The front of a delivery robot's head should look like one dark face with two lit eyes, while a lidar sees out through it. Datum: the middle of the lower edge of the recess it fills.

- Recess in the nylon head: 204 wide, 90.9 high, 2 mm deep, corners rounded to 2. The surface must end flush.
- Eyes: two separate light discs, 60 mm across, flush, centred 57 mm either side and 45 mm up.
- Lidar: looks out between the eyes through an area 34 wide and 28 high, centred 46 mm up. It works in near infrared.
- The inside of the head must not show.
- Rain, sun and wiping; it is not opened for service.
- 40 a year, with no money for a mould.

The material has to be black to people and clear to the lidar. Acrylic with an infrared-passing tint does both, stands up to sun, and leaves the laser with a clean edge. Polycarbonate would be tougher, but it chars when laser-cut.

The sheet is 2 mm thick, as deep as the recess, so it ends flush and is bonded in. Its outline is 203.4 x 90.3 mm, a gap of 0.3 all round for fitting and for the different expansion of acrylic and nylon.

The eyes are 60.3 mm holes rather than printed areas, so the coloured discs drop in flush. About 14.5 mm of sheet remains round the outside of each hole, enough to handle it without cracking. Between the eyes stands a bridge 53.7 mm wide. It covers the lidar's 34 mm with nearly 10 to spare on each side, so no cut edge lies in the beam.

The part in CadQuery (millimetres):

```python
"""Face. Black to the eye and clear to the lidar.

The origin lies on the recess's floor, 2 mm below the middle of the recess's lower edge; y runs up the face.
"""

import math
import cadquery as cq

HEAD_W = 210
HEAD_H = 124
HEAD_D = 106
HEAD_TOP_D = 68
CHIN = 36
FACE_L = math.hypot(HEAD_D - HEAD_TOP_D, HEAD_H - CHIN)
FACE_T, EYE_D, EYE_X, EYE_S = 2, 60, 57, 47


def pair(x, y):
    return [(-x, y), (x, y)]


EYES = pair(EYE_X, EYE_S)


def face_plate(gap):
    right = HEAD_W / 2 - 3 - gap
    bottom, top = 2 + gap, FACE_L - 3 - gap
    return (
        cq.Workplane("XY")
        .center(0, (bottom + top) / 2)
        .rect(2 * right, top - bottom)
        .extrude(FACE_T)
        .edges("|Z")
        .fillet(2)
    )


result = (
    face_plate(0.3)
    .faces(">Z")
    .workplane(origin=(0, 0, 0))
    .pushPoints(EYES)
    .hole(EYE_D + 0.3)
)
```
